Design the right-hand side member of a floor-standing frame that floats a heavy table top on four air pistons. It doubles as the damping tank for the front right piston: at least 3 litres at up to 5.5 bar, with a factor of 1.5 on yield.

Flat plates of 107 × 81 mm close its two ends, 569 mm apart, and the beam must stay inside their outline. Measured from the front end:
- 110 mm: M5 hose fitting, underneath on the centre line
- 268 mm: M5 elbow on the inner side, 5 mm above mid-height
- 510 mm: centre of another 107 × 81 mm plate, flat against the inner side, which brings in the rear cross member
- 535 mm: centre of the rear leg's pad, 86 × 56 mm, underneath

The M5 studs reach 5 mm past their washers. The rear piston's 750 N acts 105 mm inboard of the leg. Use is indoors at 10 to 40 °C, wiped with diluted alcohol. We need 300 a year.

The tank and the structural member can be one piece of rectangular steel tube. I saw it from 101.6 × 76.2 × 4.76 mm stock in S235, which welds well and needs no tooling at 300 a year. The bore of 61.3 cm² over 569 mm holds 3.5 litres.

The closing plates then stand out 2.7 mm at the sides and 2.4 mm above and below, a land for an airtight bead. The flat inner side lets the cross member's plate lie against it.

Pressure sets the wall. At 5.5 bar the corner moment is 0.55 · (96.8² − 96.8 · 71.4 + 71.4²)/12 = 346 N·mm per mm. That bends the plain wall to 6 · 346/4.76² = 92 MPa, and direct pull adds about 5, so the factor is about 2.4. A 3.2 mm wall would reach about 210 MPa and fail the 1.5.

The wall also gives M5 nearly six turns, so both ports are tapped straight into it without bosses. The lower one drains the tank after washing. Powder coating follows welding.

CAD program (FreeCAD, mm):

```python
"""Right beam."""

import FreeCAD as App
import Part
from FreeCAD import Vector

DEPTH = 724
BEAM_W, BEAM_H = 101.6, 76.2
BEAM_R = 8  # the corner of stock tube
BEAM_WALL = 4.76
PLATE_T = 6
FRONT_HOUSING_L = 137
BEAM_DRAIN = 110
SIDE_Y = FRONT_HOUSING_L + 2 * PLATE_T
SIDE_L = DEPTH - PLATE_T - SIDE_Y
PORT = 5
BEAM_PORT_RISE = 5
SIDE_PORT_Y = 417


def rounded_bar(length, w, h, r):
    bar = Part.makeBox(length, w, h, Vector(0, -w / 2, -h / 2))
    long_edges = [e for e in bar.Edges if abs(e.CenterOfMass.x - length / 2) < 0.01]
    return bar.makeFillet(r, long_edges)


def rect_tube(length, w, h, wall, r):
    outer = rounded_bar(length, w, h, r)
    inner = rounded_bar(length, w - 2 * wall, h - 2 * wall, r - wall)
    return outer.cut(inner)


def wall_port(x, side, d=PORT):
    return Vector(x, side * BEAM_W / 2, BEAM_PORT_RISE), Vector(0, side, 0), d


def floor_port(x):
    return Vector(x, 0, -BEAM_H / 2), Vector(0, 0, -1), PORT  # takes the damping hose, and drains the chamber


RIGHT_PORTS = [wall_port(SIDE_PORT_Y - SIDE_Y, 1), floor_port(BEAM_DRAIN)]
length = SIDE_L
ports = RIGHT_PORTS

tube = rect_tube(length, BEAM_W, BEAM_H, BEAM_WALL, BEAM_R)
for at, out, d in ports:
    tube = tube.cut(Part.makeCylinder(d / 2, BEAM_WALL, at, out * -1))

result = tube
Part.show(result)
```
